We need the bottom plate of a small desktop robot that sorts Go stones in classrooms. It ties everything together, and pupils should see through it. Take the datum on the table under the stone tube, x right, y to the rear.

Three brass pillars, tapped M3 and 4.7 mm across flats, carry the upper deck at (0, -94.5) and (±35.5, 17). Four more carry the controller at (66, 72.9), (64.7, 24.7), (13.9, 67.8) and (13.9, 39.9). A 94 x 70 mm battery box is taped down, centred on (-41, 59), and may overhang. Two rubber feet, 8 mm across and 2.4 mm high, go under it at (-63, 73) and (-63, 35).

Stones fall to the table on both sides of the centreline, so ahead of y = -32 stay within 28 mm of width. Rough handling can pull the front pillar up with 9.5 N while the rear is held. 300 a year, within 200 x 200 mm.

The plate has to be clear and flat, with seven holes. At 300 a year, laser-cut 3 mm acrylic does that without tooling.

The body is 142 x 103 mm, from y = -22 to 81. That takes in all four controller pillars and leaves 3.3 mm of sheet between the rear right hole and the rounded corner. The battery box overhangs at the left and rear.

Ahead of the body only a 27 mm stem runs on to y = -99, to reach the front pillar and let stones fall past it. With the body held, 9.5 N on the pillar bends the stem's root by 9.5 × 63.5 = 603 N mm. On a section of 27 × 3² / 6 = 40.5 mm³ that is 15 MPa, low for acrylic. Inner corners have a 9 mm radius, so no sharp notch sits at the root.

The 3.2 mm holes take M3 screws from below. Pan heads 2.4 mm high match the rubber feet, so the plate stands level on both.

CAD program (build123d, mm):

```python
"""Base. Its underside is drawn at z = 0, and stands 2.4 mm above the table."""

from build123d import *

M3_CLEAR = 3.2
M3_HEAD_H = 2.4
SHORT_PILLAR_L = 11
FRAME_PILLARS = [(0, -94.5), (35.5, 17), (-35.5, 17)]
SHEET = 3
STEM_W, STEM_END, STEM_R, CORNER_R = 27, -99, 13, 9
BASE_W, BASE_FRONT, BASE_BACK = 142, -22, 81  # the rear edge leaves a sheet's thickness round the controller's corner hole
BASE_Z = M3_HEAD_H
BASE_TOP = BASE_Z + SHEET
UNO_CORNER = (80, 75.4)
UNO_HOLES = [(14, 2.5), (15.3, 50.7), (66.1, 7.6), (66.1, 35.5)]
UNO_Z = BASE_TOP + SHORT_PILLAR_L
UNO = Pos(*UNO_CORNER, UNO_Z) * Rot(0, 0, 180)


def spot(place, *point):
    """A point of a placed unit, in the coordinates that the unit lies in."""
    return tuple((place * Pos(*point)).position)


UNO_PILLARS = [spot(UNO, *p)[:2] for p in UNO_HOLES]


def tee(width, front, back):
    """The plate's outline: a rounded rectangle with the stem in front."""
    with BuildSketch() as outline:
        with Locations((0, front)):
            Rectangle(width, back - front, align=(Align.CENTER, Align.MIN))
            Rectangle(STEM_W, front - STEM_END, align=(Align.CENTER, Align.MAX))
        fillet(outline.vertices().filter_by_position(Axis.Y, front, back), CORNER_R)
        fillet(outline.vertices().group_by(Axis.Y)[0], STEM_R)
    return outline.sketch


with BuildPart() as base:
    extrude(tee(BASE_W, BASE_FRONT, BASE_BACK), SHEET)
    with Locations(*FRAME_PILLARS, *UNO_PILLARS):
        Hole(M3_CLEAR / 2)

result = base.part
```
